- Needed: 6,000 a year, for the wheel suspension of an indoor robot.
- The part stands upright inside a coil spring, keeps it in place and carries two rubber-like stop sleeves. It also ties the deck above to the base below.
- Datum: top of the lower support, z = 0. The deck's underside is at z = 137 mm.
- Both have 5.5 mm clearance holes on the axis; the stack to pass is 13 mm thick below and 8 mm above.
- Stop sleeves: bore 9.7 mm, to be gripped by the part. Washers that slide along it: bores 10.5 and 11 mm.
- Spring: 17.6 mm inside.
- The swinging arm has a slot 12 mm wide, through which the part passes.
- Load: if the loaded robot's 720 N rest on one tyre, the upper stop pushes the deck up with 720 × 90 / 140 = 463 N.

A plain round bar does all of this. At 10 mm it stretches the 9.7 mm sleeves enough to hold them, lets both washers slide and leaves 1 mm on each side in the arm's slot.

The length is 137 mm, faced square at both ends, because it sets the distance between deck and base here. Each end has an M5 thread, 14 mm deep in a 17 mm hole. M5 × 20 screws then engage 7 mm below and 12 mm above. Both ends are alike, so the rod can't be fitted upside down.

The pull of 463 N acts on 59 mm² around the thread, which is 8 MPa; strength decides nothing. I therefore choose free-cutting steel for quick facing and tapping, with zinc plating. Chamfers of 0.5 mm help the sleeves on.

The model, in OpenSCAD:

```openscad
// Guide rod.

$fn = 96;

PITCH = 0.8;  // M5
BASE_WALL = 3;
SKIRT_Z = 25;
PLATE_Z = SKIRT_Z + BASE_WALL;
PLATE_THICK = 5;
DECK_Z = 178;
PLATE_TOP = PLATE_Z + PLATE_THICK;
ROD_D = 10;
POST_THREAD = 14;
CARRIER_THICK = 8;
ROD_Z = PLATE_TOP + CARRIER_THICK;
ROD_LENGTH = DECK_Z - ROD_Z;
CHAMFER = 0.5;
eps = 0.01;

// Threaded hole with its tap drill running 3 deeper, opening at z = 0 and going up
module tapped_hole(thread, pitch) {
    translate([0, 0, -eps]) {
        cylinder(d = thread, h = POST_THREAD + eps);
        cylinder(d = thread - pitch, h = POST_THREAD + 3 + eps);
    }
}

module spacer(d, thread, pitch, length) {
    difference() {
        hull() {
            cylinder(d = d - 2 * CHAMFER, h = length);
            translate([0, 0, CHAMFER])
                cylinder(d = d, h = length - 2 * CHAMFER);
        }
        tapped_hole(thread, pitch);
        translate([0, 0, length])
            mirror([0, 0, 1])
                tapped_hole(thread, pitch);
    }
}

spacer(ROD_D, 5, PITCH, ROD_LENGTH);
```
